Each gripper jaw slides 7 mm between stops 52 mm apart, driven by 7 bar air over two fixed 7.7 mm pistons with 8 mm seals that stand 12 mm past the stops, on an axis 11.3 mm behind the jaw face. With x from the jaw's middle, y back from the jaw face and z from the centre of its 12 mm lane, it runs between bronze pads at y 5.3 and 9.4 mm wide guide keys at y 16.3, whose base begins at y 17.8; a rack is fixed to its back by a 2.5 mm pin at x 0, z 0.6 and M2 screws at x ±4.2. The finger takes two M3 screws 6 mm apart at y −2.5 and a ledge at y 0.3, and its post must stay within x ±10.5 in front of y 4.9; fitters may load it there with 200 N outward or across. Yearly need: 2,000.

Post, slider and both cylinders are one piece, so no joint lies between air and finger. The slider is 52 − 7 = 45 mm long and 11.5 mm wide. The bores keep their full width to a depth of 12.5 mm, 0.5 mm past the piston ends.

It is milled from 7075-T6 bar, hard anodised for wear, and honed in the bores. They are reamed to 8.03 mm, because coating and honing bring them back to 8 H7. The 2.48 mm pin hole and the M2 and M3 threads have no such allowance and must be plugged before coating, which would narrow the pin hole to 2.455 mm and raise the pin's press from 0.02 to 0.045 mm. The sliding faces leave 0.065 mm of play, and 0.04 mm after coating.

The back groove is 9.455 mm wide. It leaves 0.95 mm of wall behind the bore, where 7 bar causes only 0.7 × 4 / 0.95 = 3 MPa. The post's root sees 200 × 7.8 / (8.3 × 11.5² / 6) = 9 MPa. A 4 mm radius joins it to the slider on the inside, and 2.1 mm on the outside suits a 4 mm cutter. The ledge is a 0.6 mm step.

The part in build123d (millimetres):

```python
"""Jaw. Finger post, slider and two cylinders in one."""

import math
from build123d import *

LENGTH = 59  # between the caps
EDGE, FINE_EDGE = 0.3, 0.1  # edge breaks and lead-ins
STROKE = 7  # of each jaw
BORE, BORE_DEPTH = 8, 12.5  # H7 and Ra 0.4 once coated and honed
BORE_REAMED = BORE + 0.03  # hard anodising takes 0.025, and honing gives back 0.005
BORE_MOUTH, BORE_MOUTH_ANGLE = 9, 60  # lead-in, wider than the seal's free lip
BORE_Y = 11.3
PITCH = {2: 0.4, 2.5: 0.45, 3: 0.5, 4: 0.7, 5: 0.8}
MOUTH = 0.4  # a hole's chamfer, on the diameter
RUN_OUT = 1.6
REAM_STOCK, REAM_ROOM = 0.2, 0.6  # the drill is so much smaller and deeper than the reamer
HSS_POINT, CARBIDE_POINT = 118, 140
PIN_D = 2.5
AXLE_D = 3  # ISO 8734
PIN_FIT = 0.02  # all that the seats bear; every pin is also shut in at both ends
PIN_PRESS, PIN_SLIP, AXLE_PRESS = (round(d, 2) for d in (PIN_D - PIN_FIT, PIN_D + PIN_FIT, AXLE_D - PIN_FIT))
RACK_SCREW = (2, 8, 3, 0.6)  # JCIS 10-70 countersunk head
LAND_HEIGHT = 3.5  # the caps' stop land
SLIDER_LENGTH = LENGTH - 2 * LAND_HEIGHT - STROKE
JAW_WIDTH = 11.5
PLAY, SIDE_PLAY = 0.065, 0.055  # of the slideways, before hard anodising takes 0.025
WAY_FRONT, WAY_BACK = 5.3, 16.3  # faces of the wear pads and of the guide keys
SLIDER_FRONT, SLIDER_BACK = WAY_FRONT + PLAY / 2, 17.6
POST_INNER, POST_OUTER, POST_TIP = 1, 8.7, -5.5
STEP, STEP_Y = 0.6, 0.3  # the ledge that locates a finger
ROOT_RADIUS = 4
HEEL_RADIUS = 2.1
FINGER_THREAD, FINGER_PITCH, FINGER_Y = 3, 6, -2.5  # M3 for the fingers
FINGER_HOLES = [(FINGER_Y, side * FINGER_PITCH / 2) for side in (1, -1)]
KEY_WIDTH = 9.4
GROOVE_WIDTH, GROOVE_FLOOR = KEY_WIDTH + SIDE_PLAY, WAY_BACK - PLAY / 2
RACK_SCREW_X, RACK_HOLE_Z, RACK_THREAD_DEPTH, DRIVE_PIN_DEPTH = 4.2, 0.6, 4.2, 3.7


def facing(normal, points):
    """Places on a face, with Z along its outward normal."""
    return [Plane(origin=point, z_dir=normal).location for point in points]


def cone_height(d, angle):
    return d / 2 / math.tan(math.radians(angle / 2))


def core_d(thread):
    return thread - PITCH[thread]


def core_depth(thread, depth):
    return depth + RUN_OUT * PITCH[thread]


def turned(*profile):
    """A solid about Z from the corners (radius, z) of its section."""
    with BuildPart() as solid:
        with BuildSketch(Plane.XZ):
            Polygon(*profile, align=None)
        revolve(axis=Axis.Z)
    return solid.part


def stepped(d, depth, pilot, pilot_depth, point, mouth, mouth_angle=90):
    """The room of a chamfered hole whose pilot drill runs on below it."""
    return turned((0, 0), (0, -pilot_depth - cone_height(pilot, point)), (pilot / 2, -pilot_depth), (pilot / 2, -depth),
                  (d / 2, -depth), (d / 2, -cone_height(mouth - d, mouth_angle)), (mouth / 2, 0))


def tapped(thread, depth, point=HSS_POINT):
    return stepped(thread, depth, core_d(thread), core_depth(thread, depth), point, thread + MOUTH)


def reamed(d, depth, point=CARBIDE_POINT):
    return stepped(d, depth, round(d, 1) - REAM_STOCK, depth + REAM_ROOM, point, round(d, 1) + MOUTH)


def jaw_outline(ledge=True, heel_radius=HEEL_RADIUS):
    end, heel = SLIDER_LENGTH / 2, POST_OUTER + STEP
    finger_face = [(POST_OUTER, POST_TIP), (POST_OUTER, STEP_Y), (heel, STEP_Y)] if ledge else [(heel, POST_TIP)]
    with BuildSketch() as outline:
        Polygon((-end, SLIDER_BACK), (-end, SLIDER_FRONT), (POST_INNER, SLIDER_FRONT), (POST_INNER, POST_TIP), *finger_face,
                (heel, SLIDER_FRONT), (end, SLIDER_FRONT), (end, SLIDER_BACK), align=None)
        fillet(outline.vertices().sort_by_distance((POST_INNER, SLIDER_FRONT, 0))[0], ROOT_RADIUS)
        fillet(outline.vertices().sort_by_distance((heel, SLIDER_FRONT, 0))[0], heel_radius)
        corners = outline.vertices().group_by(Axis.X)
        chamfer(corners[0] + corners[-1], EDGE)
    return outline.sketch


with BuildPart() as jaw:
    extrude(jaw_outline(), amount=JAW_WIDTH / 2, both=True)
    chamfer(jaw.edges().group_by(Axis.Z)[-1], EDGE)
    chamfer(jaw.edges().group_by(Axis.Z)[0], FINE_EDGE)
    with Locations((0, GROOVE_FLOOR, 0)):
        Box(SLIDER_LENGTH, SLIDER_BACK - GROOVE_FLOOR, GROOVE_WIDTH, align=(Align.CENTER, Align.MIN, Align.CENTER), mode=Mode.SUBTRACT)
    for end, post_face in ((1, POST_OUTER), (-1, POST_INNER)):
        with Locations(facing((end, 0, 0), [(end * SLIDER_LENGTH / 2, BORE_Y, 0)])):
            add(stepped(BORE_REAMED, BORE_DEPTH, BORE - REAM_STOCK, BORE_DEPTH + REAM_ROOM, CARBIDE_POINT, BORE_MOUTH, BORE_MOUTH_ANGLE), mode=Mode.SUBTRACT)
        with Locations(facing((end, 0, 0), [(post_face, y, z) for y, z in FINGER_HOLES])):
            CounterSinkHole(FINGER_THREAD / 2, (FINGER_THREAD + MOUTH) / 2, POST_OUTER - POST_INNER, 90)
    with Locations(facing((0, 1, 0), [(k * RACK_SCREW_X, GROOVE_FLOOR, RACK_HOLE_Z) for k in (1, -1)])):
        add(tapped(RACK_SCREW[0], RACK_THREAD_DEPTH, CARBIDE_POINT), mode=Mode.SUBTRACT)
    with Locations(facing((0, 1, 0), [(0, GROOVE_FLOOR, RACK_HOLE_Z)])):
        add(reamed(PIN_PRESS, DRIVE_PIN_DEPTH), mode=Mode.SUBTRACT)

result = jaw.part
```
